This small lever turns an aircraft's aileron, elevator or rudder when a pushrod pulls on it. The surface has a pocket 3.2 mm wide and 8.1 mm deep, with 20.2 mm of straight length, centred 34 mm behind the hinge. The pushrod ends in a ball link 5 mm wide, which an M3 screw and a lock nut hold against one side of the lever, and its pin has to lie 17 mm outside the surface and 14 mm behind the hinge line. A stalled servo gives 4.7 N m on a 28 mm arm, so the rod can pull or push with 168 N at mid-travel, and with up to 220 N at full throw, 25° each way (20° for an aileron), where the arm stands askew. It works outdoors in rain; six per aircraft make 240 a year.

The foot and the pin's hole lie in one plane, so the horn is a flat piece, laser-cut from 3 mm 6061-T6 and then drilled and tapped M3.

The foot is 20 mm long and goes 8 mm into the pocket, where epoxy holds both faces. From there the lever leans 20 mm forward to the pin. That brings the pin closer to the hinge line than the foot is, which makes the travel up and down more equal.

At full throw the rod pulls askew to the horn, and 220 N on a lever of up to 24 mm gives 5.3 N m at the surface. On 3 × 20 mm that is 26 MPa. The leaning neck is only about 11 mm wide and sees some 55 MPa from this. The ball link sits on one side, so the rod also pulls about 4 mm off the plate's middle: 0.9 N m across the 3 mm, which adds at most another 55 MPa. Together that is 110 MPa, under half of the 240 MPa at which 6061-T6 yields. The glue area is 320 mm², and the twist loads its corners with about 6 MPa, which structural epoxy takes. The end round the pin is 10 mm across, leaving 3.5 mm of metal round the thread. The screw holds in the thread, and the nut locks it.

The part in build123d (millimetres):

```python
"""Horn. Drawn flat, from the middle of its foot's length, level with the outside of the surface.

x (y in the names below) runs toward the hinge line, and y (z in the names below) into the surface.
"""

from build123d import *

HORN_T = 3
HORN_FOOT = 20
HORN_DEPTH = 8
HORN_PIN = (20, -17)  # from the middle of the horn's foot

(y, z), half = HORN_PIN, HORN_FOOT / 2
with BuildPart() as part:
    with BuildSketch():
        Polygon((-half, HORN_DEPTH), (-half, -3), (y - 3, z - 3.5), (y + 3, z + 3.5), (half, -3), (half, HORN_DEPTH), align=None)
        with Locations(HORN_PIN):
            Circle(5)
            Circle(1.5, mode=Mode.SUBTRACT)
    extrude(amount=HORN_T / 2, both=True)

result = part.part
```
